Design the cover for the lower left side of an indoor cleaning robot, from behind its bumper round the rear corner. It hides wheel and belts and takes kicks and trolley knocks.

Coordinates in mm: x to the left of the centre plane, y to the rear, z from the floor.
- The steel body behind it has its side at x = 202 and its tail at y = 283, with a corner radius of 20 between them.
- The bumper's rear edge is at y = -201.5 and moves back 5.
- Fixings stand on a base plate at z = 63, at y = -160, 5 and 238 on the side, and at x = 100 on the tail.
- A deck lies inside the front end, its edge at x = 200 and its underside at z = 215. A lidar looks out over it, so the cover stays below z = 215 there.
- At the tail, x below 70 stays free for a charging dock.
- Keep within x = 225 and y = 305, and at least 50 above the floor.
- 400 a year.

One large, thin, curved cover at 400 a year points to vacuum forming; the 3 mm ABS wall gives under a kick and springs back. The sheet starts about 6 mm thick: on one tool for both sides of the robot, 430 x 491 mm with walls 115 mm high on average, it stretches to twice its area. The walls lean in 1° from the foot, so the shell leaves its tool, and the top edge is rounded to 4 mm.

The outer face stands at x = 215 at the foot, 13 mm outside the steel body. The top turns inward to x = 202.5, as a lip 10 to 11 mm wide, which closes that space to a 0.5 mm line, 1.7 mm at the rear corner, and stiffens the long edge.

The front end is cut at y = -195, which leaves 1.5 mm when the bumper is fully in. The other end stops at x = 72, clear of the dock. The foot is 55 mm above the floor. The top runs at about 213 mm in front and falls to 147 mm along the side. The wall has no holes, as the fixings are glued inside it.

CAD program (FreeCAD, mm):

```python
"""Left skirt."""

import math
import FreeCAD as App
import Part
from FreeCAD import Vector

SHELL_T = 3
DRAFT = 1
SKIRT_PLAN, SKIRT_Z, SKIRT_EDGE = (215, -314, 296, 315, 80, 30), 55, 4
SKIRT_TOP, SKIRT_BLENDS = [(-340, 210), (-139, 214), (-49, 147), (320, 147)], (45, 110)  # the bumper's top falls for draft
SKIRT_RIM = 12.5
SKIRT_END_X = 72
SKIRT_SEAM = -195
X = Vector(1, 0, 0)
TAN_DRAFT = math.tan(math.radians(DRAFT))


def block(x, y, z):
    """A box between these pairs of limits."""
    return Part.makeBox(x[1] - x[0], y[1] - y[0], z[1] - z[0], Vector(x[0], y[0], z[0]))


def turns(points):
    """Left (1) or right (-1) at each inner point of a line."""
    ways = [b - a for a, b in zip(points, points[1:])]
    return [math.copysign(1, a.cross(b).x) for a, b in zip(ways, ways[1:])]


def parallel(points, left):
    """The line that runs beside these points, on their left."""
    normals = [X.cross(b - a).normalize() for a, b in zip(points, points[1:])]
    mitres = [(a + b) / (1 + a.dot(b)) for a, b in zip([normals[0], *normals], [*normals, normals[-1]])]
    return [p + m * left for p, m in zip(points, mitres)]


def plan(sizes, inset=0, z=0):
    """The robot's outline from above: an arched nose, round corners, straight sides and tail."""
    half, nose, tail, arch, corner, rear = sizes
    centre, cx = nose + arch, half - corner
    cy = centre - math.sqrt((arch - corner) ** 2 - cx ** 2)
    reach = (arch - inset) / (arch - corner)
    tx, ty = cx * reach, centre + (cy - centre) * reach
    half, tail, corner, rear = half - inset, tail - inset, corner - inset, rear - inset

    # middles of the corner arcs
    angle = math.atan2(cy - centre, cx) / 2
    mx, my = cx + corner * math.cos(angle), cy + corner * math.sin(angle)
    cut = rear * (1 - math.sqrt(0.5))
    rx, ry = half - cut, tail - cut

    def at(x, y):
        return Vector(x, y, z)

    curves = [
        Part.Arc(at(-tx, ty), at(0, nose + inset), at(tx, ty)),
        Part.Arc(at(tx, ty), at(mx, my), at(half, cy)),
        Part.LineSegment(at(half, cy), at(half, tail - rear)),
        Part.Arc(at(half, tail - rear), at(rx, ry), at(half - rear, tail)),
        Part.LineSegment(at(half - rear, tail), at(rear - half, tail)),
        Part.Arc(at(rear - half, tail), at(-rx, ry), at(-half, tail - rear)),
        Part.LineSegment(at(-half, tail - rear), at(-half, cy)),
        Part.Arc(at(-half, cy), at(-mx, my), at(-tx, ty)),
    ]
    return Part.Wire([c.toShape() for c in curves])


def under(line, blends, lower=0):
    """What lies under a blended line of the side view, lowered by so much."""
    line = [Vector(0, y, z) for y, z in line]
    points = parallel(line, -lower)
    radii = [r + s * lower for r, s in zip(blends, turns(line))]
    edges = []
    start = points[0]
    for before, point, after, radius in zip(points, points[1:], points[2:], radii):
        a, b = (before - point).normalize(), (after - point).normalize()
        angle = a.getAngle(b) / 2
        reach = radius / math.tan(angle)
        middle = point + (a + b).normalize() * (radius / math.sin(angle) - radius)
        edges.append(Part.LineSegment(start, point + a * reach).toShape())
        edges.append(Part.Arc(point + a * reach, middle, point + b * reach).toShape())
        start = point + b * reach
    corners = [start, points[-1], Vector(0, points[-1].y, 0), Vector(0, points[0].y, 0), points[0]]
    edges += [Part.LineSegment(a, b).toShape() for a, b in zip(corners, corners[1:])]
    return Part.Face(Part.Wire(edges))


def drafted(sizes, foot, line, blends, edge, inset=0, below=0):
    """A plan drawn up from its foot with draft, cut off along a line of the side view, with a round edge there."""
    top = max(z for _, z in line) + 5
    body = Part.makeLoft([
        plan(sizes, inset - below * TAN_DRAFT, foot - below),
        plan(sizes, inset + (top - foot) * TAN_DRAFT, top),
    ], True, True)
    side_view = under(line, blends, inset).translated(X * -300).extrude(X * 600)
    body = body.common(side_view).Solids[0]
    # only the top faces stay clear of the foot; their outer edges belong to just one of them
    tops = [face for face in body.Faces if face.BoundBox.ZMin > foot + 1]
    top_edges = [e for face in tops for e in face.Edges]
    rim = [e for e in top_edges if sum(e.isSame(g) for g in top_edges) == 1]
    return body.makeFillet(edge - inset, rim)


def skirt_body(inset=0, below=0):
    return drafted(SKIRT_PLAN, SKIRT_Z, SKIRT_TOP, SKIRT_BLENDS, SKIRT_EDGE, inset, below)


front = SKIRT_SEAM
back = 400

piece = skirt_body().cut(skirt_body(SHELL_T, 1))
piece = piece.cut(Part.Face(plan(SKIRT_PLAN, SKIRT_RIM)).extrude(Vector(0, 0, 300)))
piece = piece.common(block((SKIRT_END_X, 300), (front, back), (0, 300)))

result = piece.removeSplitter()
Part.show(result)
```
